- Role: shuts a drone's emergency parachute into its belly. When the latch lets go, the air must throw it open and clear of the canopy.
- Datum: spinner tip, y aft; x from the centre.
- Opening: y 1517 to 1780, 134 mm wide, in a curved belly; to lie flush.
- Hinge: 3 mm pin across at y 1780, 4.5 mm below the belly. The body's two knuckles start at x ±20.
- Latch: a servo arm, 30 mm long, turning about x 0, y 1502. It swings 90° just outside the belly and holds the front edge.
- Open: about 177°, resting on a 3 mm high rubber buffer at y 2034.
- A 4 mm cord runs out at the left edge, y 1735, and must pull free.
- Load: the 2 kg pack at 4 g, 78 N from inside.
- Rain, sun. 60 a year.

With the hinge at the rear, the airstream catches the front edge as soon as the latch turns and swings the hatch back until it lies on the buffer. A front hinge would let the air hold it shut.

The panel is 2 mm of sintered PA12, curved to the belly, with a 0.4 mm gap round it. Hinge knuckle, ribs and latch pad grow from it in one piece, so nothing has to be bonded onto a part that must never fail to open.

The knuckle is 39.4 mm wide and fits between the body's two with 0.3 mm on each side; its 3.3 mm bore turns freely on the pin. Two outside ribs, 3 mm wide, run 170 mm forward from it and stiffen the panel against the pack's 78 N without taking room from the parachute.

A small raised pad at the front gives the latch arm a defined place to bear. A half-round notch of 11 mm radius in the left edge lets the cord out.

CAD program (build123d, mm):

```python
"""Parachute hatch. The latch servo's arm turns under a pad at its front. Hinged at the rear, it is blown right back against the belly, out of the parachute's way"""

import cmath
import math
from bisect import bisect
from collections import namedtuple
from functools import cache
from itertools import accumulate
from build123d import *

GLUE = 0.1
SEAM = 0.4  # round a hatch or cover
HULL = [  # y, half width, belly, spine, widest line, fullness above and below it
    (192, 44, -44, 44, 0, 2.0, 2.0),
    (196, 84, -60, 80, 0, 2.3, 2.0),
    (212, 134, -80, 116, 0, 2.8, 2.1),
    (246, 184, -101, 149, 0, 3.1, 2.2),
    (310, 212, -126, 173, 0, 3.3, 2.4),
    (410, 218, -141, 185, 0, 3.3, 2.6),
    (600, 212, -165, 191, 0, 3.2, 2.9),
    (800, 212, -188, 205, 0, 3.2, 3.0),
    (1000, 207, -205, 226, 20, 3.5, 3.0),
    (1200, 194, -201, 218, 40, 3.7, 3.1),
    (1400, 174, -175, 188, 40, 3.3, 3.0),
    (1700, 126, -140, 128, 10, 2.6, 2.6),
    (2000, 82, -134, 84, -10, 2.3, 2.3),
    (2250, 50, -143, 62, -20, 2.3, 2.3),
    (2450, 24, -156, 55, -25, 2.4, 2.4),
    (2560, 9, -162, 55, -25, 2.4, 2.4),
    (2700, 7, -166, 55, -25, 2.4, 2.4),
]
MID_SPAN = (700, 1830, 30)
SHELL = 2
DRAFT = 1.5  # of both halves, from the centre seam
CHUTE_HATCH = (1517, 1780, 1794, 134)  # from y, hinge y, end of the sill, width
RISER_Y = 1735
HATCH_RIBS = (17, 3, 170)
FIN_EDGE = [(1800, 110), (1900, 96), (2000, 87), (2090, 88), (2170, 103), (2240, 127), (2315, 168), (2380, 222), (2430, 272), (2462, 315), (2500, 368), (2700, 600)]
FIN_HALF, FIN_NOSE, FIN_TAPER = 17, 60, 130
RAKE, RUDDER_HINGE = 29, (2580, 240)
RUDDER_Z, RUDDER_MITRES = (52, 366), (RAKE, 38)
Panel = namedtuple("Panel", "x lead trail z thick camber flap")  # root and tip x, leading and trailing y, chord plane, aerofoil, surface chord
WING = Panel((220, 2000), (897, 974), (1383, 1328), 162, 0.13, 0.02, 70)
TAIL = Panel((42, 596), (2336, 2391), (2582, 2582), 16, 0.12, 0, 55)
SKIN = 1.0
AILERON_X, ELEVATOR_X, RUDDER_CHORD, RUDDER_HALF = 1242, 44, 80, 9
HINGE_GAP = 1.2
BEVEL = 22
FLOOR_Z = -115
BOX_X = 64
THROTTLE = (320, -70)  # y, z of the butterfly's shaft
NOSE_Y = 630
STEER = 30
ARM = 30
ARM_TOP = 17.5
ARM_PLATE = 3.5
ROD_INSET = 12
HORN_EYE = (-7, 21)
RODS = {"aileron": 90, "elevator": 130, "rudder": 40, "steering": 100, "throttle": 180}
AILERON_SEAT = (-12.8, 7.5)  # of its servo, off the aileron's middle plane, and its tilt along the skin
ELEVATOR_SERVO = (30, -45)
LATCH_Y, LATCH_DEPTH = 1502, 13.7  # its servo's seat lies so far inside the belly


def tan(angle):
    return math.tan(math.radians(angle))


def ease(t):
    t = min(max(t, 0), 1)
    return t * t * (3 - 2 * t)


def between(table, y):
    """The row of a table at y, on curves that pass through its rows and never overshoot them."""
    k = min(max(bisect([row[0] for row in table], y) - 1, 0), len(table) - 2)
    rate = lambda i: [(b - a) / (table[i + 1][0] - table[i][0]) for a, b in zip(table[i], table[i + 1])]
    slope = lambda i: rate(min(i, len(table) - 2)) if i in (0, len(table) - 1) else [2 * p * q / (p + q) if p * q > 0 else 0 for p, q in zip(rate(i - 1), rate(i))]
    h = table[k + 1][0] - table[k][0]
    t = (y - table[k][0]) / h
    return [(1 + 2 * t) * (1 - t) ** 2 * a + t * (1 - t) ** 2 * h * p + t * t * (3 - 2 * t) * b + t * t * (t - 1) * h * q for a, b, p, q in zip(table[k], table[k + 1], slope(k), slope(k + 1))][1:]


def hinge_y(z):
    return RUDDER_HINGE[0] + (z - RUDDER_HINGE[1]) * tan(RAKE)


@cache
def section_at(y, steps=400):
    """The left half of the fuselage at y, from belly to spine, as points x + z i. Toward the tail the body flows into the fin."""
    half, belly, spine, mid, above, below = between(HULL, y)
    edge = lambda at: between(FIN_EDGE, max(at, FIN_EDGE[0][0]))[0]
    fin, hollow = ease((y - FIN_EDGE[0][0]) / 250), ease((y - FIN_EDGE[0][0]) / 600)
    top = spine + fin * (edge(y) - spine)
    lean = 1 / math.hypot(1, edge(y + 1) - edge(y))
    shoulder = spine + 80 * math.tanh((top - spine) / 80)
    nose = lambda depth: math.sqrt(1 - (1 - min(max(depth / FIN_NOSE, 0), 1)) ** 2)
    points = []
    for k in range(steps + 1):
        z = belly + (top - belly) * ease((1 - math.cos(k * math.pi / steps)) / 2)
        blade = fin * nose((top - z) * lean) * nose((z - belly) / 2) * (FIN_HALF - 10 * ease((y - hinge_y(z) + FIN_TAPER) / (FIN_TAPER + 55)))
        if z > mid:
            swell = max(1 - ((z - mid) / (shoulder - mid)) ** above, 0) ** (1 / above + 2.2 * hollow)
        else:
            swell = max(1 - ((mid - z) / (mid - belly)) ** below, 0) ** (1 / below)
        x = blade + (half - blade) * swell if 0 < k < steps else 0
        points.append(complex(x, z - tan(DRAFT) * x * (2 * z - top - belly) / (top - belly)))
    return points


@cache
def outline(y, count=28):
    """A few points of that section, closer together where it curves."""
    fine = section_at(y)
    steps = [b - a for a, b in zip(fine, fine[1:])]
    last = len(steps) - 1
    turns = [abs(cmath.phase(steps[min(k + 1, last)] / steps[max(k - 1, 0)])) / 2 for k in range(last + 1)]
    run = [0, *accumulate(abs(step) * (0.003 + turn / abs(step)) ** 0.4 for step, turn in zip(steps, turns))]
    spots = [(bisect(run, s := run[-1] * k / count) - 1, s) for k in range(1, count)]
    picked = [(0, 0), *((k, (s - run[k]) / (run[k + 1] - run[k])) for k, s in spots), (last, 1)]
    return [Vector((p := fine[k] + steps[k] * t).real, y, p.imag) for k, t in picked]


@cache
def normals(y):
    row = outline(y)
    wide = [Vector(-row[1].X, y, row[1].Z), *row, Vector(-row[-2].X, y, row[-2].Z)]
    return [(b - a).cross(after - before).normalized() for a, b, before, after in zip(outline(y - 1), outline(y + 1), wide, wide[2:])]


def skin_row(y, out):
    """The section moved outward, square to the skin."""
    return [p + n * out for p, n in zip(outline(y), normals(y))]


def flat_row(y, out, thickness=0):
    """The same in the plane of the section, for a plate of that thickness with square edges."""
    return [p + Vector(n.X, 0, n.Z) * ((out - abs(n.Y) * thickness / 2) / max(n.X**2 + n.Z**2, 0.1)) for p, n in zip(outline(y), normals(y))]


def stations(first, last, count):
    """Where the sections of a loft lie: at even steps along the outline, or it would bulge."""
    ys = [first + (last - first) * (k / 600) ** 2 for k in range(601)]
    size = [(y, between(HULL, y)[0] * 1.5, between(FIN_EDGE, max(y, 2000))[0] * 1.2) for y in ys]
    run = [0, *accumulate(math.dist(a, b) for a, b in zip(size, size[1:]))]
    spots = [(min(bisect(run, s := run[-1] * k / count) - 1, 599), s) for k in range(count + 1)]
    return [round(ys[k] + (ys[k + 1] - ys[k]) * (s - run[k]) / (run[k + 1] - run[k]), 2) for k, s in spots]


def arch(points, side=1):
    ways = [Vector(way * side, 0, tan(DRAFT)).normalized() * (b - a).length for way, (a, b) in ((1, points[:2]), (-1, points[-2:]))]
    return Edge.make_spline([Vector(p.X * side, p.Y, p.Z) for p in points], ways, parameters=list(range(len(points))), scale=False)


def hull_rows(span, out):
    ys = stations(*span)
    return [flat_row(y, out) if y in (ys[0], ys[-1]) else skin_row(y, out) for y in ys]


@cache
def hull(span, out):
    """The whole body inside a surface that lies so far outside the fuselage's."""
    return Solid.make_loft([Wire([arch(row), arch(row, -1)]) for row in hull_rows(span, out)])


def chord_at(panel, x):
    """Leading and trailing y."""
    t = (x - panel.x[0]) / (panel.x[1] - panel.x[0])
    return [a + (b - a) * t for a, b in (panel.lead, panel.trail)]


def foil(panel, x, t, out=0.0):
    """A point of the four-digit NACA aerofoil at x, above the chord plane: t runs from -1 (trailing edge, below) by 0 (nose) to 1."""
    lead, trail = chord_at(panel, x)

    def point(t):
        u, side = t * t, math.copysign(1, t)
        half = 5 * panel.thick * (0.2969 * abs(t) - 0.126 * u - 0.3516 * u**2 + 0.2843 * u**3 - 0.1036 * u**4)
        return Vector(x, lead + (trail - lead) * u, (trail - lead) * (4 * panel.camber * u * (1 - u) + side * half) + side * SKIN * u)

    return point(t) + Vector(1, 0, 0).cross(point(t + 0.0001) - point(t - 0.0001)).normalized() * out


def depth_at(panel, x, y, out=-SKIN - GLUE):
    """The lowest and highest z inside the skins."""
    lead, trail = chord_at(panel, x)
    t = math.sqrt((y - lead) / (trail - lead))
    return foil(panel, x, -t).Z - out, foil(panel, x, t).Z + out


def mean_z(panel, x, y):
    return sum(depth_at(panel, x, y)) / 2


def mirrored(place):
    """The place on the right side, for a piece that is symmetric about its own XZ plane."""
    plane, flip = Plane(place), lambda v: Vector(-v.X, v.Y, v.Z)
    return Plane(flip(plane.origin), flip(plane.x_dir), flip(plane.z_dir)).location


def facing(origin, z_dir, x_dir):
    return Plane(origin, x_dir, z_dir).location


def along(start, end, x_dir):
    """For a bar that runs from start to end along its z."""
    z_dir = (Vector(end) - Vector(start)).normalized()
    return facing(start, z_dir, Vector(x_dir) - z_dir * z_dir.dot(Vector(x_dir)))


FORE = (0, -1, 0)
AFT = (0, 1, 0)
UP = (0, 0, 1)
LEFT = (1, 0, 0)
RIGHT = (-1, 0, 0)
FLIP = Rot(180, 0, 0)
Surface = namedtuple("Surface", "place length chord half hinges horn side mitres")


def hinge_point(panel, x):
    y = chord_at(panel, x)[1] - panel.flap
    return Vector(x, y, panel.z + mean_z(panel, x, y + 2 * HINGE_GAP))


def hinge_line(panel, x):
    root, tip = (hinge_point(panel, end) for end in panel.x)
    start = root + (tip - root) * ((x - root.X) / (tip.X - root.X))
    return along(start, tip, (0, panel.flap, panel.z - start.Z))


def hinge_half(panel, ahead=0.0, out=0.0):
    low, high = depth_at(panel, panel.x[1], hinge_point(panel, panel.x[1]).Y - ahead, out)
    return round((high - low) / 2, 1)


RUDDER_FOOT, RUDDER_HEAD = (Vector(0, hinge_y(z), z) for z in RUDDER_Z)
AILERON = Surface(hinge_line(WING, AILERON_X), 756, WING.flap, hinge_half(WING), (60, 330, 696), 378, -1, (0, 0))
ELEVATOR = Surface(hinge_line(TAIL, ELEVATOR_X), TAIL.x[1] - ELEVATOR_X, TAIL.flap, hinge_half(TAIL), (50, 280, 510), 15.5, -1, (0, 0))
RUDDER = Surface(along(RUDDER_FOOT, RUDDER_HEAD, AFT), round((RUDDER_HEAD - RUDDER_FOOT).length), RUDDER_CHORD, RUDDER_HALF, (30, 160, 280), 53, 1, RUDDER_MITRES)


def surface_section(surface):
    """Half of the wedge: the land on its nose, the end of the bevel, the trailing edge."""
    shoulder = HINGE_GAP + (surface.half - 3) * tan(BEVEL)
    return [(HINGE_GAP, 2.4), (round(shoulder, 1), round(surface.half - 0.4, 1)), (surface.chord, 1)]


def horn_seat(surface):
    """On the surface's face, in its own axes."""
    (x0, y0), (x1, y1) = surface_section(surface)[1:]
    return facing((x0 + 1, surface.side * (y0 + (y1 - y0) / (x1 - x0)), surface.horn), (y0 - y1, surface.side * (x1 - x0), 0), (x1 - x0, surface.side * (y1 - y0), 0))


def horn_eye(surface):
    return (horn_seat(surface) * Pos(HORN_EYE[0], 0, HORN_EYE[1])).position


def link_length(kind):
    return RODS[kind] + 2 * ROD_INSET


def ahead_of(eye, kind, rise):
    """The coordinate, ahead of the horn's eye, of an arm's ball that stands so much higher."""
    return eye - math.sqrt(link_length(kind) ** 2 - rise**2)


def flat_servo(surface, kind, offset=0, tilt=0):
    """A servo that lies flat ahead of its surface, its shaft along the hinge."""
    eye, ball = horn_eye(surface), Vector(0, surface.side * ARM).rotate(Axis.Z, tilt)
    return surface.place * Pos(ahead_of(eye.X, kind, offset + ball.Y - eye.Y) - ball.X, offset, surface.horn + 2 - ARM_TOP) * Rot(0, 0, tilt)


Linkage = namedtuple("Linkage", "servo angle far kind")


def mirrored_linkage(link):
    return Linkage(mirrored(link.servo), -link.angle, mirrored(link.far), link.kind)


NOSE = Pos(0, NOSE_Y, 0) * Rot(0, 0, STEER)
AILERON_SERVO, RUDDER_SERVO = flat_servo(AILERON, "aileron", *AILERON_SEAT), flat_servo(RUDDER, "rudder")
ELEVATOR_EYE = (ELEVATOR.place * Pos(horn_eye(ELEVATOR))).position
ELEVATOR_SERVO_Y = ahead_of(ELEVATOR_EYE.Y, "elevator", ELEVATOR_SERVO[1] + ARM - ELEVATOR_EYE.Z)
THROTTLE_SEAT = facing((BOX_X - ARM_TOP, THROTTLE[0], THROTTLE[1] - ARM), RIGHT, AFT)
THROTTLE_SERVO = (THROTTLE[0] - ahead_of(0, "throttle", 30), THROTTLE[1] + 30)  # y, z
STEER_SERVO_Y = NOSE_Y + link_length("steering")
AILERON_LINK = Linkage(AILERON_SERVO, -90, AILERON.place * Pos(horn_eye(AILERON)) * Pos(0, 0, 2), "aileron")
ELEVATOR_LINK = Linkage(facing((ELEVATOR_SERVO[0], ELEVATOR_SERVO_Y, ELEVATOR_SERVO[1]), LEFT, UP), 0, ELEVATOR.place * Pos(horn_eye(ELEVATOR)) * FLIP * Pos(0, 0, 2), "elevator")
LINKS = [
    AILERON_LINK,
    mirrored_linkage(AILERON_LINK),
    ELEVATOR_LINK,
    mirrored_linkage(ELEVATOR_LINK),
    Linkage(RUDDER_SERVO, 90, RUDDER.place * Pos(horn_eye(RUDDER)) * Pos(0, 0, 2), "rudder"),
    Linkage(facing((0, STEER_SERVO_Y, FLOOR_Z), UP, FORE), 90 + STEER, NOSE * Pos(ARM, 0, FLOOR_Z + ARM_TOP), "steering"),
    Linkage(facing((BOX_X, *THROTTLE_SERVO), RIGHT, FORE), -90, THROTTLE_SEAT, "throttle"),
]
BELLY_SLOPE = (between(HULL, LATCH_Y + 25)[1] - between(HULL, LATCH_Y - 25)[1]) / 50
LATCH_SERVO = facing((0, LATCH_Y, between(HULL, LATCH_Y)[1]), (0, BELLY_SLOPE, -1), (0, 1, BELLY_SLOPE)) * Pos(0, 0, -LATCH_DEPTH)
ARMS = [*(link.servo * Rot(0, 0, link.angle) for link in LINKS), LATCH_SERVO]
CHUTE_HINGE = facing((0, CHUTE_HATCH[1], round(between(HULL, CHUTE_HATCH[1])[1] - 5)), LEFT, AFT)
BELOW = (Align.CENTER, Align.CENTER, Align.MAX)


def prism(sketch, plane, start, end):
    with BuildPart() as part:
        with BuildSketch(plane.offset(start)):
            add(sketch)
        extrude(amount=end - start, dir=plane.z_dir)
    return part.part


def pad(x, y, width, height, corner, angle=0):
    with BuildSketch() as sketch:
        with Locations((x, y)):
            RectangleRounded(width, height, corner, rotation=angle)
    return sketch.sketch


def chute_opening(grow=0):
    front, _, rear, width = CHUTE_HATCH
    return pad(0, (front + rear) / 2, width + 2 * grow, rear - front + 2 * grow, max(10 + grow, 3))


def block(x0, x1, y0, y1, z0, z1):
    return Solid.make_box(x1 - x0, y1 - y0, z1 - z0, Plane((x0, y0, z0)))


KNUCKLE_R, KNUCKLE_X = 4, (20, 30)

hinge, axis_z = CHUTE_HATCH[1], CHUTE_HINGE.position.Z
with BuildPart() as hatch:
    add(hull(MID_SPAN, 0) & prism(chute_opening(-SEAM), Plane.XY, -200, -100) & block(-90, 90, 1400, hinge - SEAM, -200, 0))
    add(hull(MID_SPAN, -SHELL), mode=Mode.SUBTRACT)
    with Locations(ARMS[-1] * Pos(ARM - 3, 0, ARM_TOP - ARM_PLATE)):
        Cone(11, 6, 1.3, align=BELOW)
    with BuildSketch(Plane.YZ):
        with Locations((hinge, axis_z)):
            Circle(KNUCKLE_R)
        Polygon((hinge - 14, axis_z + 5.6), (hinge - 1, axis_z - 3.5), (hinge - 1, axis_z + 6.2), align=None)
    extrude(amount=KNUCKLE_X[0] - 0.3, both=True)
    x, width, length = HATCH_RIBS
    with BuildSketch(Plane.YZ.offset(x), Plane.YZ.offset(-x)):
        Polygon((hinge - 2, axis_z - 3), *((y, between(HULL, y)[1] + 1.2) for y in (hinge - 2, hinge - length / 2, hinge - length)), align=None)
    extrude(amount=width / 2, both=True)
    with Locations(CHUTE_HINGE):
        Cylinder(1.65, 70, mode=Mode.SUBTRACT)
    with Locations((CHUTE_HATCH[3] / 2, RISER_Y, -120)):
        Cylinder(11, 60, mode=Mode.SUBTRACT)  # the riser leaves here

result = hatch.part
```
